This foot carries a robot arm on a bench and lets its supply cable in; 500 are needed a year. Measured from the bench face and the arm's vertical axis, the first joint's face lies 39 mm up, with a spigot 99.95 mm across reaching 10 mm down, sixteen radial M4 threads 5.2 mm below that face (the first at 11.25°) and a 3 mm dowel standing 2 mm out at 0°; a sealing band, 1 mm thick, covers the screws and the 10 mm below that face, and ends flush at 114 mm across. The bench has four M8 bolts on a 132 mm circle at 45° and 6 mm dowels at x = 66 and −70 mm, the cable comes through an M16 × 1.5 gland at the back, 15 mm up, to a plug of 22 × 20 × 17 mm with two M3 screws 30 mm apart, and an M4 earth screw is needed. The arm twists and tilts the foot with 204 N m each at its working peak, in IP54 surroundings.

The foot has to pass 204 N m into four bolts and still house a plug within 39 mm of height. I turn it from 6061-T6 bar in two chuckings, since nearly every face is round.

A 5 mm web splits it. Above is the 100 mm port, 11 mm deep, with a 6 mm wall for the countersunk screws and an open slot for the dowel. Below is a room 96 mm across and 18 mm high, so the 17 mm plug hangs under the web and is reached from beneath. A 32 mm hole passes the wires up. A recess with an O-ring groove and six M3 threads takes a cover.

The bolt heads sit in open pockets on 13 mm of metal. Tilted over one bolt, the opposite one takes 204 / 0.132 = 1.5 kN. The dowel hole and slot fit one way only. The thin spots are 1.5 mm beside each bolt hole, 1.2 mm between O-ring groove and gland hole, and 0.6 mm of rim above the mouth of each countersink.

The model, in CadQuery:

```python
"""Base."""

import cadquery as cq

SHOULDER_HEIGHT = 120
PORT_DEPTH = 11
PORT_SCREW, SCREW_ROW = 4, 5.2
BAND_THICK = 1
KEY_SLOT, KEY_SLOT_DEPTH = 3.1, 7.2
LEAD = 0.5  # lead-in chamfer
NECK, OUT, PORT_BORE, PORT_SCREWS = 57, 81, 100, 16  # the joint's sizes
BASE_D, BASE_DISC, BASE_EDGE = 158, 29, 2
BASE_HEIGHT = SHOULDER_HEIGHT - OUT
FOOT_CIRCLE, FOOT_HOLE, FOOT_SEAT, FOOT_POCKET, FOOT_CORNER = 132, 9, 13, 32, 8.5  # for four M8 bolts
FOOT_PIN, FOOT_PIN_DEPTH, PIN_HOLE_AT, PIN_SLOT_AT, PIN_SLOT = 6, 8, (66, 0), (-70, 0), 9  # for the bench's two dowels, H7; it fits one way only
BASE_ROOM, BASE_WEB, WEB_HOLE = 96, 23, 32  # inlet plug and earth hang under the web, and are reached from below
COVER_RECESS = 120
COVER_SEAT = 5
COVER_CIRCLE = 112
COVER_SCREWS = 6
COVER_THREAD = 6.8
COVER_RING = 100
GLAND_HEIGHT, GLAND_FACE, GLAND_SEAT, GLAND_THREAD = 15, 77.5, 23, 10  # at the back
EARTH_STUD = (-32, 4)
INLET_AT = (0, 30)
INLET_EARS = 15
CORD = 2
GROOVE_WIDTH = 2.7
COVER_GROOVE_DEPTH = 1.55
COARSE = {2: 0.4, 3: 0.5, 4: 0.7, 5: 0.8, 6: 1.0}
CLEARANCE = {2: 2.4, 3: 3.4, 4: 4.5, 5: 5.5, 6: 6.6}
SUNK_HEAD = 2.24  # ISO 10642, times the thread

BAND_SEAT = NECK - BAND_THICK
PORT_WALL = BAND_SEAT - PORT_BORE / 2
WEB_THICK = BASE_HEIGHT - PORT_DEPTH - BASE_WEB
WEB_TOP = BASE_WEB + WEB_THICK


def spaced(count, start=0):
    return [start + 360 * k / count for k in range(count)]


def turned(*corners):
    """A turned piece, from the corners (r, z) or (r, z, chamfer) of its half section."""
    points = []
    for k, corner in enumerate(corners):
        here = cq.Vector(*corner[:2])
        if not any(corner[2:]):
            points.append(here)
        else:
            points += [here + (cq.Vector(*corners[j % len(corners)][:2]) - here).normalized() * corner[2] for j in (k - 1, k + 1)]
    return cq.Workplane("XZ").polyline(points).close().revolve(360, (0, 0, 0), (0, 1, 0))


def countersink(d, depth):
    """For ISO 10642 heads that lie 0.1 under the face."""
    hole, mouth = CLEARANCE[d] / 2, SUNK_HEAD * d / 2 + 0.3
    return turned((0, 0.2), (mouth, 0.2), (hole, hole - mouth + 0.2), (hole, -depth), (0, -depth))


FOOT_ANGLES = spaced(4, 45)

body = turned(
    (COVER_RECESS / 2, 0, LEAD), (BASE_D / 2, 0, LEAD), (BASE_D / 2, BASE_DISC, BASE_EDGE), (BAND_SEAT, BASE_DISC), (BAND_SEAT, BASE_HEIGHT),
    (PORT_BORE / 2, BASE_HEIGHT, LEAD), (PORT_BORE / 2, WEB_TOP), (WEB_HOLE / 2, WEB_TOP, LEAD), (WEB_HOLE / 2, BASE_WEB, LEAD),
    (BASE_ROOM / 2, BASE_WEB), (BASE_ROOM / 2, COVER_SEAT), (COVER_RECESS / 2, COVER_SEAT),
)

# cover seal groove
cover_seat = cq.Workplane("XY", origin=(0, 0, COVER_SEAT))
body = body.cut(
    cover_seat.circle((COVER_RING + CORD + GROOVE_WIDTH) / 2)
    .circle((COVER_RING + CORD - GROOVE_WIDTH) / 2)
    .extrude(COVER_GROOVE_DEPTH)
)

# feet
pocket = (
    cq.Workplane("XY")
    .box(40, FOOT_POCKET, BASE_DISC - FOOT_SEAT, centered=(True, True, False))
    .edges("|Z")
    .fillet(FOOT_CORNER)
    .translate((FOOT_CIRCLE / 2 - FOOT_CORNER + 20, 0, FOOT_SEAT))
)
for angle in FOOT_ANGLES:
    body = body.cut(pocket.rotate((0, 0, 0), (0, 0, 1), angle))
body = body.cut(
    cq.Workplane("XY").polarArray(FOOT_CIRCLE / 2, FOOT_ANGLES[0], 360, 4).circle(FOOT_HOLE / 2).extrude(FOOT_SEAT)
)
body = body.cut(cq.Workplane("XY").pushPoints([PIN_HOLE_AT]).circle(FOOT_PIN / 2).extrude(FOOT_PIN_DEPTH))
body = body.cut(cq.Workplane("XY").pushPoints([PIN_SLOT_AT]).slot2D(PIN_SLOT, FOOT_PIN).extrude(FOOT_PIN_DEPTH))

# the port screws' holes, and the open slot that clocks the spigot's dowel and leaves the shoulder to stop it
port_hole = (
    countersink(PORT_SCREW, PORT_WALL + 0.5)
    .rotate((0, 0, 0), (0, 1, 0), 90)
    .translate((BAND_SEAT, 0, BASE_HEIGHT - SCREW_ROW))
)
for angle in spaced(PORT_SCREWS, 180 / PORT_SCREWS):
    body = body.cut(port_hole.rotate((0, 0, 0), (0, 0, 1), angle))
body = body.cut(
    cq.Workplane("XY", origin=((PORT_BORE / 2 + BAND_SEAT) / 2, 0, BASE_HEIGHT - KEY_SLOT_DEPTH))
    .box(PORT_WALL + 1, KEY_SLOT, KEY_SLOT_DEPTH, centered=(True, True, False))
)

# cable gland
gland = cq.Workplane("XZ", origin=(0, GLAND_FACE, GLAND_HEIGHT))
body = body.cut(gland.circle(GLAND_SEAT / 2).extrude(-5))
body = body.cut(gland.circle(16 / 2).extrude(GLAND_THREAD))  # M16 x 1.5
body = body.cut(gland.circle(14.5 / 2).extrude(GLAND_FACE - BASE_ROOM / 2 + 2))

# earth stud and inlet screws, through the web
web = cq.Workplane("XY", origin=(0, 0, BASE_WEB))
body = body.cut(web.pushPoints([EARTH_STUD]).circle(4 / 2).extrude(WEB_THICK))
inlet_screws = [(INLET_AT[0] + side * INLET_EARS, INLET_AT[1]) for side in (-1, 1)]
body = body.cut(web.pushPoints(inlet_screws).circle(3 / 2).extrude(WEB_THICK))

# blind tapped holes for the cover, drilled three pitches deeper
cover_holes = cover_seat.polarArray(COVER_CIRCLE / 2, 0, 360, COVER_SCREWS)
body = body.cut(cover_holes.circle(3 / 2).extrude(COVER_THREAD))
body = body.cut(cover_holes.circle((3 - COARSE[3]) / 2).extrude(COVER_THREAD + 3 * COARSE[3]))

result = body
```
